The camera of a sewer crawler comes off by hand. This is the fixed half of its coupling, on the front of the camera carrier.

Datum: the carrier's front face and the coupling's axis; z forward.
- The carrier has a 24 mm bore, 18 mm deep, and six M2.5 threads on a 15.5 mm radius, the first at 30°.
- The camera's spigot is 18 mm thick and reaches in to z = −4, with an O-ring at z = 9. A slot in it needs a 2 mm key at z = 4.5.
- Its nut is of 316 stainless and has an M24 x 1 thread from z = 6 to 12.
- A 10 mm contact insert comes from behind up to z = −4. A round rib, 2.4 mm thick and 4.8 mm off the axis, sets its angle; it lies opposite the key and ends at z = −9.
- The camera weighs 1.2 kg and twists with up to 0.4 N m.
- 5 m of water, frequent coupling.
- 150 a year.

Spigot, thread and pilot must share one axis, and the thread is used often in dirty water, so the piece is turned from 316 stainless. The nut is of the same steel, and dry the two would seize, so the thread is kept coated with anti-seize paste.

The 18 mm bore runs from z = −4 to 12. Those 16 mm of guidance carry the camera's weight, and the nut only draws it home. The bore's mouth is chamfered to lead the spigot's O-ring in.

Behind the face a 12 mm long pilot fits the carrier's bore, with an O-ring groove at z = −8. The 38 mm flange, 3 mm thick, just holds the six screw heads. A relief of 22.5 mm behind the thread gives the threading tool its run-out.

The key is a pressed 2 mm pin. It meets the spigot's slot about 8 mm from the axis, so 0.4 N m load it with 50 N. Its hole leads from the water outside to the dry side of the spigot's O-ring, so the pin is pressed in with retaining compound, which also seals it. A keyway at the rear holds the insert's rib, so the contacts always line up with the key.

The model, in CadQuery:

```python
"""Camera socket."""

import cadquery as cq

CLEAR = {1.6: 1.8, 2: 2.4, 2.5: 2.9, 3: 3.4, 4: 4.5, 5: 5.5, 6: 6.6, 8: 9}
PRESS = 0.02
PLAY = 0.04
LEAD_IN = 0.5
GROOVE = {2: (2.7, 1.55), 1.5: (2, 1.15), 1: (1.6, 0.75)}  # cord: width, depth
SOCKET_D, SOCKET_T, SOCKET_BOLT_R, SOCKET_PILOT_D, SOCKET_PILOT, SOCKET_NOSE, SOCKET_THREAD = 38, 3, 15.5, 24, 12, 12, 24
SPIGOT_D = 18
SPIGOT_TIP = -4
INSERT_D = 10
KEY_PIN_Z = 4.5
SOCKET_SEAL_Z = -8
INSERT_KEY_X = -4.8
INSERT_KEYWAY = (2.5, 3.5)


def plug_groove(d, bore, z, cord=1.5):
    """The (radius, z) corners of an O-ring's groove round a plug of diameter d."""
    wide, deep = GROOVE[cord]
    floor = bore / 2 - deep
    return [(d / 2, z - wide / 2), (floor, z - wide / 2), (floor, z + wide / 2), (d / 2, z + wide / 2)]


pilot, relief = SOCKET_PILOT_D - PLAY, SOCKET_THREAD - 1.5
profile = [
    (INSERT_D / 2, -SOCKET_PILOT),
    (pilot / 2 - 0.8, -SOCKET_PILOT),
    (pilot / 2, -SOCKET_PILOT + 0.8),
    *plug_groove(pilot, SOCKET_PILOT_D, SOCKET_SEAL_Z),
    (pilot / 2, 0),
    (SOCKET_D / 2, 0),
    (SOCKET_D / 2, SOCKET_T - LEAD_IN),
    (SOCKET_D / 2 - LEAD_IN, SOCKET_T),
    (relief / 2, SOCKET_T),
    (relief / 2, 6),
    (SOCKET_THREAD / 2, 6),
    (SOCKET_THREAD / 2, SOCKET_NOSE - 0.6),
    (SOCKET_THREAD / 2 - 0.6, SOCKET_NOSE),
    (SPIGOT_D / 2 + LEAD_IN, SOCKET_NOSE),
    (SPIGOT_D / 2, SOCKET_NOSE - LEAD_IN),
    (SPIGOT_D / 2, SPIGOT_TIP),
    (INSERT_D / 2, SPIGOT_TIP),
]
socket = cq.Workplane("XZ").polyline(profile).close().revolve(360, (0, 0, 0), (0, 1, 0))

bolt_holes = (
    cq.Workplane("XY")
    .polarArray(SOCKET_BOLT_R, 30, 360, 6)
    .circle(CLEAR[2.5] / 2)
    .extrude(SOCKET_T)
)
key_pin = (
    cq.Workplane("YZ", origin=(SOCKET_THREAD / 2, 0, KEY_PIN_Z))
    .circle((2 - PRESS) / 2)
    .extrude(-4)
)
# for the insert's rib
keyway_d, keyway_depth = INSERT_KEYWAY
keyway = (
    cq.Workplane("XY", origin=(INSERT_KEY_X, 0, -SOCKET_PILOT))
    .circle(keyway_d / 2)
    .extrude(keyway_depth)
)

result = socket.cut(bolt_holes).cut(key_pin).cut(keyway)
```
